- Innermost layer of the float stack on each side of an ROV crawler skid. Its job is lift: the more the better.
- Datum: x from the skid's middle, aft positive; z up from the driven surface; y from the centre plane.
- It lies against the next layer at y 64.
- Three M5 screws clamp the stack, at x −91, −21 and 49, z 123. Each head sits in a bronze cup, 11.5 mm outside and 9 mm high, entered from the inboard side.
- Suction motor: a can of 39 mm radius about x 0, y 0, up to z 112.
- Front axle: 38 mm radius about x −140, z 81.
- Tie rod across the skid: 4 mm radius about x 81, z 127.
- Free height up to z 160.
- Static; sea water at 5 bar; cables rub past the inboard face.
- 60 a year.

Lift at 5 bar calls for a closed, rigid foam. Polyurethane of 190 kg/m³ is milled from sheet and painted; the plate's 0.18 l lifts about 0.15 kg.

The plate is 24 mm thick, so its inboard face is at y 40, 1 mm clear of the motor's can. It is 192 mm long, ends 2 mm short of the tie rod, and runs from z 93 to 136. The lower corners are raked, 20 mm along and 23 mm up. At the front this keeps the edge 40.3 mm from the axle's axis, 2.3 mm clear of the 38 mm radius. The rear corner has the same rake, so the plate is symmetrical and one piece serves both sides.

The top misses the brief: at z 136 it leaves 24 mm of the free height unused, though more lift is better. `STACK_TOP` must go up to 160. That adds 192 × 24 × 24 mm, or 0.11 l, and the plate then lifts about 0.24 kg.

Three counterbores, 11.8 mm across and 9 mm deep, take the cups, which then lie flush and spread the screws' load in the foam. The outline's corners have an 11 mm radius and the inboard edges 5 mm, so passing cables meet no sharp edge.

The model, in OpenSCAD:

```openscad
/*
Inner float plate.

x runs along the skid from the stack's middle, which lies at x -21 in the brief; y is the height above the driven surface;
z points inboard from the face against the next layer, at y 64 in the brief.
*/

$fn = 96;

CLEAR_M5 = 5.5;
STACK_L = 192;
STACK_TOP = 136;
STACK_T = 24;
STACK_KNEE = 116;
INNER_FOOT = [93, 20];  // bottom, rake
STACK_CORNER = 11;
STACK_ROUND = 5;
STACK_SCREWS = [for (x = [-70, 0, 70]) [x, 123]];  // from the stack's middle
CUP_SEAT = 11.8;
CUP_H = 9;
eps = 0.01;

// Centres of the corner rounds on the right half.
function stack_corners(bottom, rake) =
    let (lean = atan2(rake, STACK_KNEE - bottom))
    [
        [STACK_L / 2 - rake - STACK_CORNER * tan((90 - lean) / 2), bottom + STACK_CORNER],
        [STACK_L / 2 - STACK_CORNER, STACK_KNEE + STACK_CORNER * tan(lean / 2)],
        [STACK_L / 2 - STACK_CORNER, STACK_TOP - STACK_CORNER]
    ];

// A round post with its top edge filleted.
module corner_post() {
    rotate_extrude()
        polygon(concat(
            [[0, 0], [STACK_CORNER, 0]],
            [for (a = [0 : 360 / $fn : 90])
                [STACK_CORNER - STACK_ROUND + STACK_ROUND * cos(a),
                 STACK_T - STACK_ROUND + STACK_ROUND * sin(a)]],
            [[0, STACK_T]]
        ));
}

module stack_blank(corners) {
    hull()
        for (c = corners, side = [-1, 1])
            translate([side * c[0], c[1], 0])
                corner_post();
}

module screw_hole() {
    translate([0, 0, -eps])
        cylinder(d = CLEAR_M5, h = STACK_T + 2 * eps);
    translate([0, 0, STACK_T - CUP_H])
        cylinder(d = CUP_SEAT, h = CUP_H + eps);
}

difference() {
    stack_blank(stack_corners(INNER_FOOT[0], INNER_FOOT[1]));
    for (p = STACK_SCREWS)
        translate(p)
            screw_hole();
}
```
